Inside our electric cylinder a fixed guide sleeve surrounds the ball screw. We need the piece that closes the sleeve's rear end, centres it on the screw and backs up the rear bumper.

Datum is the sleeve's rear end face. The sleeve's bore is 44 mm. From a shoulder 6 mm ahead of the datum it opens to an M46 x 1 thread, cut over the last 4 mm. A ball bearing, 32 mm outside and 9 mm wide, is clamped on the screw with its rear face at the datum; its outer ring must be free to slide. A hub spins 1 mm behind the datum, so nothing may stand out there.

The bumper is a ring 43 x 38 mm and 4 mm thick, bonded on in front. Its front face belongs 12 mm ahead of the datum. If the drive overruns at peak thrust, the bumper passes on up to 7,800 N rearward. The space is greasy and closed. 600 a year.

A threaded ring turned from C45 tube does all three jobs. It is 8 mm long, which puts the bumper's face where it is wanted and leaves the rear flush with the sleeve.

An overrun pushes the cap out of the sleeve, so the thread takes the load. With half of the 4 mm engaged length counted as metal, the shear area is π x 45 x 2 = 283 mm², and 7,800 N gives 28 MPa. Threadlocker on the degreased thread keeps the cap from unscrewing, since a single turn would bring it against the hub.

The thread has play, so it can't centre anything. A pilot of 43.96 mm, 2 mm long, does that in the 44 mm bore. It is turned in one chucking with the 32 mm bearing seat, so that sleeve and screw share an axis. The seat is bored to H7 and runs right through without a lip, which leaves the bearing free to slide.

Four 3 mm holes for a pin spanner are in the rear face, because the front is covered by the bumper and lies inside the sleeve. The ring is blackened.

CAD program (CadQuery, mm):

```python
"""Sleeve cap. It stands still and bears the rear bumper; the steady bearing floats in it.

z = 0 is the front face, which bears the bumper, and z points to the rear; the brief's datum lies at z = 8.
"""

import cadquery as cq

PLAY = 0.04
SLEEVE_BORE = 44
CAP_L = 8
CAP_PILOT = 2
CAP_THREAD = 46
CAP_CIRCLE = 38.5
STEADY_D = 32  # 6002; it centres the guide sleeve's rear end on the screw
PIN_HOLE, PIN_HOLE_DEEP = 3, 3  # for pin spanners
BEVEL = 0.3

pilot = (
    cq.Workplane("XY")
    .circle((SLEEVE_BORE - PLAY) / 2)
    .extrude(CAP_PILOT)
    .faces("<Z")
    .edges()
    .chamfer(BEVEL)
)
thread = (
    cq.Workplane("XY", origin=(0, 0, CAP_PILOT))
    .circle(CAP_THREAD / 2)
    .extrude(CAP_L - CAP_PILOT)
    .faces("<Z")
    .edges()
    .chamfer(BEVEL)
)

cap = (
    pilot.union(thread)
    .faces(">Z")
    .workplane(origin=(0, 0, 0))
    .hole(STEADY_D)
    .faces(">Z")
    .edges(cq.selectors.RadiusNthSelector(0))
    .chamfer(BEVEL)
    .faces(">Z")
    .workplane(origin=(0, 0, 0))
    .polarArray(CAP_CIRCLE / 2, 0, 360, 4)
    .hole(PIN_HOLE, PIN_HOLE_DEEP)
)

result = cap
```
